An RJ45 plug's plastic body needs a conductive skin that also anchors the cable against a 50 N pull. With y back and z up from the contact face, the skin may fill 11.68 x 6.60 mm outside a body 11.08 mm wide that ends at y 12.5; it may start at y 0.8 on the sides (below z 5.2), 3.9 on top and 5.6 underneath, where the body has two pockets 1.8 mm wide, 1.4 mm long and 1.4 mm high at x ±3.6, their rear walls at y 6.08. Jack springs press on both sides, the 3.5 mm cable lies at z 3.3 with its foil folded back over the jacket from y 11.5 to 21, a cover behind the body leaves a space 6.5 x 3.9 mm round it and a 4.2 mm wide 60° ramp that rises from the underside at y 12.87, and 600,000 are needed a year for use inside outdoor enclosures.

Shielding and anchoring both suit one folded sheet, so this is C260 brass, 0.25 mm thick, blanked and folded in a progressive die and nickel plated.

The sleeve's flanks run forward to y 0.8 to meet the jack springs. Its seam lies underneath, where a dovetail 1.2 mm deep keeps it from opening. Two tabs, 1.6 mm wide, fold into the body's pockets and share the pull with the ramp.

A 4 mm strap rises at 60° from the underside to the cable's level. At 50 N it has 50 MPa in tension, as long as it lies on the ramp. Pulled without the cover, it would unfold: the cable pulls 3.18 mm above the middle of the sheet at the strap's foot, which gives 50 x 3.18 / (4 x 0.25² / 6) = 3,800 MPa in bending. So the cover goes on before the cable is pulled. The neck behind the strap, 1.91 mm wide, has 50 / (1.91 x 0.25) = 105 MPa and is the weakest section in tension.

The crimp barrel is 6 mm long. It arrives as an open U and closes to a hexagon 2.7 mm high inside, with one wing lapped 1.6 mm over the other. Three lanced teeth, 0.3 mm high, go through the foil into the jacket.

The model, in FreeCAD:

```python
"""Shell. Before the crimp, the tabs lie flat and the barrel is an open U without teeth."""

import FreeCAD as App
import Part
from FreeCAD import Vector
from math import cos, hypot, radians, tan

WIDTH = 11.68
HEIGHT = 6.6
AXIS_Z = HEIGHT / 2
CABLE_D = 3.5
GAP = 0.1
SHEET, BEND_R = 0.25, 0.25
LENGTH = 12.5
FLANK_Y, ROOF_Y, FLAP_Y = 0.8, 3.9, 6.2  # front edges of the sides, the top and the underside
FLANK_Z = 5.2
RELIEF_W, RELIEF_Z = 0.6, 0.7
SEAM_X, SEAM_GAP, SEAM_R, DOVETAIL = -2.5, 0.04, 0.2, 1.2  # a dovetail locks the seam in the underside
SEAM = [(SEAM_X, FLAP_Y), (SEAM_X, 8.5), (SEAM_X + DOVETAIL, 8), (SEAM_X + DOVETAIL, 10.4), (SEAM_X, 9.9), (SEAM_X, LENGTH)]
TAB_X, TAB_W, TAB_Z = 3.6, 1.6, 1.3  # two tabs fold up into the housing
STRAP_W, STRAP_ANGLE, STRAP_Y, STRAP_END = 4, 60, 12.8, 14.4  # carries the crimp barrel
BARREL_FLAT, BARREL_H, BARREL_Y, BARREL_END = 2.2, 2.7, 15, 21
LAP, LAP_GAP = 1.6, 0.02  # one wing lies over the other
TEETH_Y, TOOTH_W, TOOTH_L, TOOTH_H = (16.6, 18.4, 20.2), 0.9, 0.7, 0.3  # lanced by the crimp's anvil, through the foil into the jacket
FOLD_R = BEND_R + SHEET / 2  # these six lie in the middle of the sheet
FLOOR_Z = AXIS_Z - CABLE_D / 2
CRIMP_Z = FLOOR_Z + (BARREL_H + SHEET) / 2
FLAT = BARREL_FLAT + SHEET * tan(radians(30))
FACET = (CRIMP_Z - FLOOR_Z) / cos(radians(30))
STRAP_RUN = (FLOOR_Z - SHEET / 2) / tan(radians(STRAP_ANGLE))
NECK_W = FLAT - 2 * FOLD_R * tan(radians(30))
OPEN_WING, OPEN_TAB = FACET + (FLAT + LAP) / 2, TAB_Z + GAP  # their lengths before the crimp

X, Y, Z = Vector(1, 0, 0), Vector(0, 1, 0), Vector(0, 0, 1)


def folded(normal, *points, radius=FOLD_R, width=SHEET):
    """The section of the shell's sheet, folded along a middle line."""
    edges = []
    # up the left side of the line, then back along the other side
    for path in (points, points[::-1]):
        ways = [(q - p).normalize() for p, q in zip(path, path[1:])]
        lefts = [normal.cross(w) * (width / 2) for w in ways]
        last = path[0] + lefts[0]
        edges.append(Part.LineSegment(path[0] - lefts[0], last).toShape())
        for i, corner in enumerate(path[1:-1]):
            setback = radius * tan(ways[i].getAngle(ways[i + 1]) / 2)
            a = corner - ways[i] * setback + lefts[i]
            b = corner + ways[i + 1] * setback + lefts[i + 1]
            inward = (ways[i + 1] - ways[i]).normalize()
            centre = corner + inward * hypot(radius, setback)
            middle = centre - inward * a.distanceToPoint(centre)
            edges.append(Part.LineSegment(last, a).toShape())
            edges.append(Part.Arc(a, middle, b).toShape())
            last = b
        edges.append(Part.LineSegment(last, path[-1] + lefts[-1]).toShape())
    return Part.Face(Part.Wire(edges))


def plate(at, width, points):
    """A flat outline in y and z, extruded along x and centred on at."""
    outline = [Vector(at - width / 2, y, z) for y, z in points]
    return Part.Face(Part.makePolygon(outline + outline[:1])).extrude(X * width)


def rounded_box(width, height, radius):
    """A box as long as the sleeve, with its edges along y rounded."""
    box = Part.makeBox(width, sleeve_l, height, Vector(-width / 2, FLAP_Y, AXIS_Z - height / 2))
    edges = [e for e in box.Edges if abs(e.tangentAt(e.FirstParameter).y) > 0.9]
    return box.makeFillet(radius, edges)


crimped = True

mid = SHEET / 2
x, top = WIDTH / 2 - mid, HEIGHT - mid
tab_y = FLAP_Y - FOLD_R


def wing(side, lift):
    knee, crown = (FLAT + FACET) / 2, 2 * CRIMP_Z - FLOOR_Z + lift
    tip = [(FLAT / 2 - lift * tan(radians(30)), crown), (-LAP / 2, crown)] if crimped else [(knee, CRIMP_Z + OPEN_WING)]
    return [Vector(side * u, BARREL_Y, v) for u, v in [(FLAT / 2, FLOOR_Z), (knee, CRIMP_Z), *tip]]


# sleeve, with its seam
sleeve_l = LENGTH - FLAP_Y
bore = rounded_box(WIDTH - 2 * SHEET, HEIGHT - 2 * SHEET, BEND_R)
seam = folded(Z, *[Vector(u, v, 0) for u, v in SEAM], radius=SEAM_R, width=SEAM_GAP).extrude(Z * SHEET)
shell = rounded_box(WIDTH, HEIGHT, BEND_R + SHEET).cut(bore).cut(seam)

# the top and the flanks run on to the front
roof = folded(
    Y, Vector(x, ROOF_Y, FLANK_Z), Vector(x, ROOF_Y, top), Vector(-x, ROOF_Y, top), Vector(-x, ROOF_Y, FLANK_Z)
).extrude(Y * (FLAP_Y - ROOF_Y))
shell = shell.fuse(roof)
for at in (x, -x):
    flank = plate(at, SHEET, [
        (FLANK_Y, 0), (FLAP_Y - RELIEF_W, 0), (FLAP_Y - RELIEF_W, RELIEF_Z), (FLAP_Y, RELIEF_Z),
        (FLAP_Y, FLANK_Z), (FLANK_Y, FLANK_Z),
    ])
    shell = shell.fuse(flank)
for at in (-TAB_X, TAB_X):
    left = at - TAB_W / 2
    if crimped:
        tab = folded(
            X, Vector(left, FLAP_Y + 1, mid), Vector(left, tab_y, mid), Vector(left, tab_y, TAB_Z)
        ).extrude(X * TAB_W)
    else:
        tab = Part.makeBox(TAB_W, OPEN_TAB, SHEET, Vector(left, FLAP_Y - OPEN_TAB, 0))
    shell = shell.fuse(tab)

# strap, neck and barrel
strap_line = [(LENGTH, mid), (STRAP_Y, mid), (STRAP_Y + STRAP_RUN, FLOOR_Z), (STRAP_END, FLOOR_Z)]
strap = folded(X, *[Vector(-STRAP_W / 2, y, z) for y, z in strap_line]).extrude(X * STRAP_W)
neck = Part.makeBox(NECK_W, BARREL_Y - STRAP_END, SHEET, Vector(-NECK_W / 2, STRAP_END, FLOOR_Z - mid))
barrel = folded(Y, *reversed(wing(-1, 0)), *wing(1, SHEET + LAP_GAP)).extrude(Y * (BARREL_END - BARREL_Y))
shell = shell.fuse(strap).fuse(neck).fuse(barrel)
for y in TEETH_Y if crimped else ():
    slot = Part.makeBox(TOOTH_W, TOOTH_L, SHEET, Vector(-TOOTH_W / 2, y - TOOTH_L, FLOOR_Z - mid))
    tooth = plate(0, TOOTH_W, [
        (y, FLOOR_Z - mid), (y, FLOOR_Z + mid),
        (y - TOOTH_L, FLOOR_Z + TOOTH_H + mid), (y - TOOTH_L, FLOOR_Z + TOOTH_H - mid),
    ])
    shell = shell.cut(slot).fuse(tooth)

result = shell.removeSplitter()
Part.show(result)
```
